Fast pinion for a model-car servo. It spins at 6,500 rpm on a fixed pin, right under the roof, and carries the wheel that the motor drives. Heights are from the gear below it.

- Pin: 1.49 mm, hardened and ground. Play here is divided by about 50 before it reaches the output.
- Drives a steel wheel 6.5 mm away: module 0.3, 33 teeth, shift −0.28, 20°, from 0.15 to 0.95. Reduction 3.3.
- Carries an acetal wheel 1.0 thick, which must lie above 1.1 and turn with it.
- A brass bush in the roof begins at 2.3; the gear below turns at another speed.
- Torque 0.022 N·m at stall, for 2 s, both ways.
- Grease for life between gear changes; 10,000 pieces a year.

A 3.3:1 step to 33 teeth means ten here. They need a shift above about +0.41 to escape undercut, and get +0.45. The tip is then 3.87 mm across.

All of it must fit in 2.3 mm of height: 1.1 mm of full teeth, 1.0 mm of stubs for the wheel and a 0.1 mm thrust land, with 0.05 mm left at each end. The stubs are the same teeth turned down to 3.2 mm. They key into the acetal, which a smooth press fit would not hold for long because acetal relaxes.

The bore is 1.52 mm. Its 0.03 mm of play gives the grease room at this speed and hardly shows at the output. It leaves 0.5 mm of metal under the roots, enough for a load of 0.022 N·m / 1.5 mm = 15 N. The steel is 42CrMo4, turned, hobbed and hardened.

CAD program (build123d, mm):

```python
"""First pinion. Its foot is at z = 0, which lies 0.05 above the gear below."""

import math
from collections import namedtuple
from build123d import *

FINE_LEAD_IN = 0.1  # chamfer on gear bores and pins
Gear = namedtuple("Gear", "module teeth shift face angle", defaults=[20])
FIRST_WHEEL = Gear(0.3, 31, -0.33, 1)
FIRST_PINION = Gear(0.3, 10, 0.45, 1.1)
BACKLASH = 0.02  # in modules, off each tooth's thickness
HUB_W, HUB_H = 0.4, 0.1  # thrust land on top of each pinion
SHORT_BORE = 1.5
FAST_EASE = 0.02  # the two fast gears, whose play hardly reaches the output, are bored this much freer


def polar(radius, angle):
    return radius * math.cos(angle), radius * math.sin(angle)


def half_section(*corners, x=0):
    """Half section of a round feature whose axis stands at x, from (radius, z) corners."""
    with BuildSketch(Plane.XZ) as section:
        Polygon(*[(x + r, z) for r, z in corners], align=None)
    return section.sketch


def tip_r(gear):
    return gear.module * (gear.teeth / 2 + 1 + gear.shift)


def root_r(gear):
    return gear.module * (gear.teeth / 2 - 1.25 + gear.shift)


def stub_d(pinion):
    """A pinion's teeth are turned down to this diameter where its wheel is pressed on."""
    return round(2 * root_r(pinion) + 2.2 * pinion.module, 1)


def flank(gear, top):
    """Corners of one flank from the root to the radius top, as (radius, angle from the tooth's middle); the last three lie on the involute."""
    alpha, pitch = math.radians(gear.angle), gear.module * gear.teeth / 2
    base, root = pitch * math.cos(alpha), root_r(gear)
    half = gear.module * (math.pi / 2 + 2 * gear.shift * math.tan(alpha) - BACKLASH) / (2 * pitch) + math.tan(alpha) - alpha
    low, high = (math.sqrt(max(r / base, 1) ** 2 - 1) for r in (root, top))
    involute = [(base * math.hypot(1, roll), half - roll + math.atan(roll)) for roll in (low, 0.35 * low + 0.65 * high, high)]
    return [(root, half)] * (root < base) + involute


def teeth(gear, top=None, round_roots=False):
    """Outline of a spur gear with a tooth on +X, its teeth ending at the radius top; with round_roots, one arc joins the involutes of each gap."""
    side, step = flank(gear, top or tip_r(gear)), 2 * math.pi / gear.teeth
    if round_roots:
        side = side[-3:]
    with BuildSketch() as outline:
        with BuildLine():
            for k in range(gear.teeth):
                rise, fall = ([polar(r, k * step + way * a) for r, a in side] for way in (-1, 1))
                for points in (rise, fall):
                    if len(points) > 3:
                        Line(*points[:2])
                    ThreePointArc(*points[-3:])
                ThreePointArc(rise[-1], polar(side[-1][0], k * step), fall[-1])
                ThreePointArc(fall[0], polar(root_r(gear), (k + 0.5) * step), polar(side[0][0], (k + 1) * step - side[0][1]))
        make_face()
    return outline.sketch


def pinion_outside(pinion, wheel, bore):
    """Turned outline of a pinion, from its hub to its foot, as (radius, z)."""
    hub, stub, land, tip = bore / 2 + HUB_W, stub_d(pinion) / 2, pinion.face + wheel.face, tip_r(pinion)
    return [(hub, land + HUB_H), (hub + HUB_H, land), (stub - FINE_LEAD_IN, land), (stub, land - 2 * FINE_LEAD_IN), (stub, pinion.face), (tip, pinion.face), (tip, FINE_LEAD_IN), (tip - FINE_LEAD_IN, 0)]


pinion = FIRST_PINION
wheel = FIRST_WHEEL
bore = SHORT_BORE + FAST_EASE

top, hole = pinion.face + wheel.face + HUB_H, bore / 2
with BuildPart() as part:
    revolve(half_section(*pinion_outside(pinion, wheel, bore), (hole + FINE_LEAD_IN, 0), (hole, FINE_LEAD_IN), (hole, top - FINE_LEAD_IN), (hole + FINE_LEAD_IN, top)), Axis.Z)
    extrude(teeth(pinion, top=tip_r(pinion) + 0.02), amount=top, mode=Mode.INTERSECT)

result = part.part
```
